Two spray pipes on our robot each need a threaded end, so the yearly number is 200. The pipe is stainless, 25 outside and 19 inside, cut square.

One end takes a hose elbow, the other a hand-turned flush plug. Both have a male G1/4 thread, 8 long. The plug seals on the end face, so that face must be square to the thread and clean. Pressure reaches 7 bar. The liquid is dilute pesticide, and the flush plug comes out often.

The end has to centre itself in the pipe, weld tight and offer a true sealing face. I turn it from 304 bar, the pipe's own metal family, so that it welds readily and resists the liquid.

A plug 18.7 across and 8 long enters the 19 bore with 0.15 a side and a small chamfer. Behind it a flange, 25 across and 3 thick, rests on the cut pipe; the weld runs round that joint, on the outside and 3 away from the sealing face.

G1/4 runs right through, 11 long, so the 8 mm threads go fully home. The metal round the thread in the plug is 2.8 thick. At 7 bar the force on the end is about 200 N, which is little for a full weld.

The sealing face and the thread are cut in the same set-up, without re-chucking between them, so that the face comes out square to the thread. The part is passivated after welding.

The part in build123d (millimetres):

```python
"""Pipe end."""

from build123d import *

G14 = 13.16
PIPE_D = 25
PIPE_WALL = 3
PIPE_END_T = 3


def outline(corners, plane=Plane.XY, r=0):
    with BuildSketch(plane) as sketch:
        Polygon(*corners, align=None)
        if r:
            fillet(sketch.vertices(), r)
    return sketch.sketch


def turned(corners, mode=Mode.ADD):
    """A body of revolution about z, from its corners (radius, z)."""
    return revolve(outline(corners, Plane.XZ), Axis.Z, mode=mode)


PLUG_R = PIPE_D / 2 - PIPE_WALL - 0.15
PIPE_END = [(PLUG_R - 0.5, -8), (PLUG_R, -7.5), (PLUG_R, 0), (PIPE_D / 2, 0), (PIPE_D / 2, PIPE_END_T - 0.4), (PIPE_D / 2 - 0.4, PIPE_END_T)]

with BuildPart() as end:
    turned(PIPE_END + [(G14 / 2, PIPE_END_T), (G14 / 2, -8)])

result = end.part
```
